Between a servo and an overhung pinion, a rotary table needs a shaft that joins them without play. Its pinion end is z = 0. The pinion brings a 9.525 mm shank, 20 mm long, and a 3 mm cross pin at z = 16.5. A 6202 bearing (bore 15) sits at z = 2.5 to 13.5 and a 6904 (bore 20) at z = 22 to 31; a spring pushes the second away from the first with 130 N. The motor's plain 14 mm shaft enters to z = 21.5, inside a split bush of 17 mm diameter at z = 33.5 to 44.5. A clamp of 19.5 mm bore surrounds the bush from z = 34.5, with a lip that rests at z = 43 and a 2 mm pin at z = 39.5. Peak torque is 3.8 N m, speed 2,000 rpm, pinion force 700 N at z = -4.5. Quantity: 800 a year.

One piece holds pinion, bearings and motor in line. It is turned from 42CrMo4 bar bought hardened and tempered, so it needs no heat treatment that could warp it.

Pressing in the pinion swells the 2.75 mm wall under the 6202. The journals, 15.01 and 20.01 mm, therefore keep their stock until the pinion is in, and are ground last, true to it. A 23 mm shoulder locates the 6904, and the 20 mm waist backs the 6202. Grooves for retaining rings hold both from the other side.

At the motor end the wall is only 1.2 mm, and two crossed saw cuts 9 mm deep part it into four fingers. They close easily under the clamp. The bore behind them is 14.5 mm, clear of the motor's shaft. A loose 2.5 mm hole lets the clamp's pin through.

CAD program (OpenSCAD, mm):

```openscad
// Input hub.

$fn = 96;
eps = 0.1;

EDGE = 0.3;  // broken edges
FIT = 0.02;  // off the shaft of a register
UNDERCUT_W = 1.3;  // run-out for the grinding wheel at a shoulder
UNDERCUT_DEPTH = 0.2;
DRILL_POINT = 140;
RING_H = 21;
GEAR_W = 8;
HOUSING_Z = 15;
HOUSING_H = 24;
PAD_H = 0.5;
BACK = HOUSING_H - PAD_H;  // height of the housing's face that carries the bearing block
BLOCK_H = 20.5;
BLOCK_Z = HOUSING_Z + BACK;
FRONT_BORE = 15;
FRONT_W = 11;
FRONT_AT = -6.5;
BEARING_BORE = 20;
BEARING_W = 9;
BEARING_AT = 13;
CLIP_PLAY = 0.1;
FLANGE_H = 22;
FLANGE_Z = BLOCK_Z + BLOCK_H;
MOTOR_SHAFT_L = 30;
CLAMP_H = 10;
CLAMP_Z = 64;
CLAMP_LIP = 1.5;
SLIT_W = 1;
KEEPER_HOLE = 2.5;
KEEPER_ANGLE = -45;
KEEPER_Z = CLAMP_Z + CLAMP_H / 2;
BUSH_D = 17;
BUSH_H = 11;
BUSH_Z = CLAMP_Z + CLAMP_H - BUSH_H;
PINION_W = 9;
SHAFT_Z = RING_H - (PINION_W - GEAR_W) / 2;
SHANK_BORE = 9.5;
CROSS_PIN_D = 3;
CROSS_PIN_AT = 16.5;
INPUT_HUB_Z = SHAFT_Z + PINION_W;
JOURNAL_PRESS = 0.01;
FRONT_JOURNAL_D = FRONT_BORE + JOURNAL_PRESS;
FRONT_JOURNAL_AT = BLOCK_Z + FRONT_AT - INPUT_HUB_Z;
WAIST_D = 20;
WAIST_AT = FRONT_JOURNAL_AT + FRONT_W;
SHOULDER_D = 23;
SHOULDER_W = 1.5;
JOURNAL_D = BEARING_BORE + JOURNAL_PRESS;
JOURNAL_AT = BLOCK_Z + BEARING_AT - INPUT_HUB_Z;
// DIN 471 grooves
FRONT_CLIP_D = 14.3;
FRONT_CLIP_T = 1;
SHAFT_CLIP_D = 19;
SHAFT_CLIP_T = 1.2;
SOCKET_D = 19.5;
SOCKET_AT = BUSH_Z - INPUT_HUB_Z;
SOCKET_SLIT = 9;
INPUT_HUB_L = CLAMP_Z + CLAMP_H - CLAMP_LIP - INPUT_HUB_Z;
SHAFT_HOLE_D = 14.5;
SHAFT_HOLE_AT = FLANGE_Z + FLANGE_H - MOTOR_SHAFT_L - 1.5 - INPUT_HUB_Z;

shoulder = JOURNAL_AT - SHOULDER_W;
socket = SOCKET_D - FIT;
point = (SHAFT_HOLE_D - SHANK_BORE) / 2 / tan(DRILL_POINT / 2);

// A place on a round wall, looking outward.
module radial(angle, radius, z) {
    rotate([0, 0, angle]) translate([radius, 0, z]) rotate([0, 90, 0]) children();
}

module hole(diameter, depth) {
    translate([0, 0, -depth - eps]) cylinder(d = diameter, h = depth + 2 * eps);
}

// The section of a ring between two diameters, from z upward.
module groove(inner, outer, width, z) {
    translate([inner / 2, z]) square([(outer - inner) / 2, width]);
}

// Half section through (radius, z) points.
module section() {
    difference() {
        polygon([
            [SHANK_BORE / 2 + EDGE, 0],
            [FRONT_JOURNAL_D / 2 - EDGE, 0],
            [FRONT_JOURNAL_D / 2, EDGE],
            [FRONT_JOURNAL_D / 2, WAIST_AT],
            [WAIST_D / 2, WAIST_AT],
            [WAIST_D / 2, shoulder],
            [SHOULDER_D / 2, shoulder],
            [SHOULDER_D / 2, JOURNAL_AT],
            [JOURNAL_D / 2, JOURNAL_AT],
            [JOURNAL_D / 2, SOCKET_AT - EDGE],
            [socket / 2, SOCKET_AT],
            [socket / 2, INPUT_HUB_L - EDGE],
            [socket / 2 - EDGE, INPUT_HUB_L],
            [BUSH_D / 2 + EDGE, INPUT_HUB_L],
            [BUSH_D / 2, INPUT_HUB_L - EDGE],
            [BUSH_D / 2, SOCKET_AT],
            [SHAFT_HOLE_D / 2, SOCKET_AT],
            [SHAFT_HOLE_D / 2, SHAFT_HOLE_AT],
            [SHANK_BORE / 2, SHAFT_HOLE_AT - point],
            [SHANK_BORE / 2, EDGE]
        ]);

        // at each journal, a run-out for the grinding wheel and the groove for DIN 471
        groove(FRONT_BORE - 2 * UNDERCUT_DEPTH, SHOULDER_D + 2 * eps, UNDERCUT_W, WAIST_AT - UNDERCUT_W);
        groove(FRONT_CLIP_D, SHOULDER_D + 2 * eps, FRONT_CLIP_T + CLIP_PLAY, FRONT_JOURNAL_AT - FRONT_CLIP_T);
        groove(BEARING_BORE - 2 * UNDERCUT_DEPTH, SHOULDER_D + 2 * eps, UNDERCUT_W, JOURNAL_AT);
        groove(SHAFT_CLIP_D, SHOULDER_D + 2 * eps, SHAFT_CLIP_T + CLIP_PLAY, JOURNAL_AT + BEARING_W - CLIP_PLAY);
    }
}

difference() {
    rotate_extrude() section();

    // holes for the pinion's cross pin and for the clamp's pin
    radial(0, WAIST_D / 2, CROSS_PIN_AT) hole(CROSS_PIN_D, WAIST_D);
    radial(KEEPER_ANGLE, SOCKET_D / 2, KEEPER_Z - INPUT_HUB_Z) hole(KEEPER_HOLE, SOCKET_D / 2);

    // two cuts part the socket into four fingers; they are sawn before it is ground and not after
    for (angle = [0, 90])
        rotate([0, 0, angle])
            translate([-SHOULDER_D / 2, -SLIT_W / 2, INPUT_HUB_L - SOCKET_SLIT])
                cube([SHOULDER_D, SLIT_W, SOCKET_SLIT + eps]);
}
```
